A steel plate 6.35 mm thick and about 270 mm high carries a robot ride's arm and, further forward, a pod that people pull on. This part stiffens it. All positions are from the arm's axis, on the plate's inner face. The plate is bolted to the frame 42 and 151 mm behind the axis, and the pod is welded on 220 mm ahead.

Someone may pull the pod's front end sideways with 300 N, 674 mm ahead of the nearer bolts. A hub of 75.5 mm surrounds the axis. A cable slot starts 77 mm above it. A curved slot, 14 mm wide on a radius of 70 mm, takes the head of the arm's stop screw; the middle of its round upper end lies 52 mm ahead of the axis and 47 mm above it. The head stays 1.9 mm short of the plate's inner face. A moving rod, 90 mm behind the axis, leaves 33 mm of depth. The shell behind is open from 231 mm ahead to 167 mm behind. Each machine has two such plates, so 400 pieces a year.

A sideways pull bends the plate across its thin direction: 300 × 0.674 = 202 N m at the bolts. On its own the plate would stand about 110 MPa, but the pod's front would move some 20 mm. What is missing is stiffness, and depth gives that most cheaply.

A flat bar of S235, 31.75 × 7.94 mm, is welded on edge. With the plate it forms a T whose second moment of area is about 107,000 mm⁴, against 5,800 for the plate alone, so the movement falls to about a millimetre. The bar's depth stays inside the 33 mm that the rod leaves.

It runs 50 mm above the axis, between hub and cable slot. There it covers the upper end of the stop screw's slot, and the head passes it at 1.9 mm. The welds on both its sides are therefore left out from 40 to 70 mm ahead of the axis, since a bead in the slot would catch the head. Its 360 mm length reaches from the pod's weld to well behind the first bolts, so the load passes from one to the other along the rib. Sawn square from stock, it needs no other work.

The part in CadQuery (millimetres):

```python
"""Shoulder rib, drawn on end: z runs rearward from the middle of its front end, x along its depth, y across its thickness.

PLATE_RIB_Y counts rearward from a point 135 ahead of the arm's axis: the rib runs from 223 ahead of the axis to 137 behind it.
"""

import cadquery as cq

PLATE_RIB = (31.75, 7.938)
PLATE_RIB_Y = (-88, 272)

result = cq.Workplane("XY").rect(*PLATE_RIB).extrude(PLATE_RIB_Y[1] - PLATE_RIB_Y[0])
```
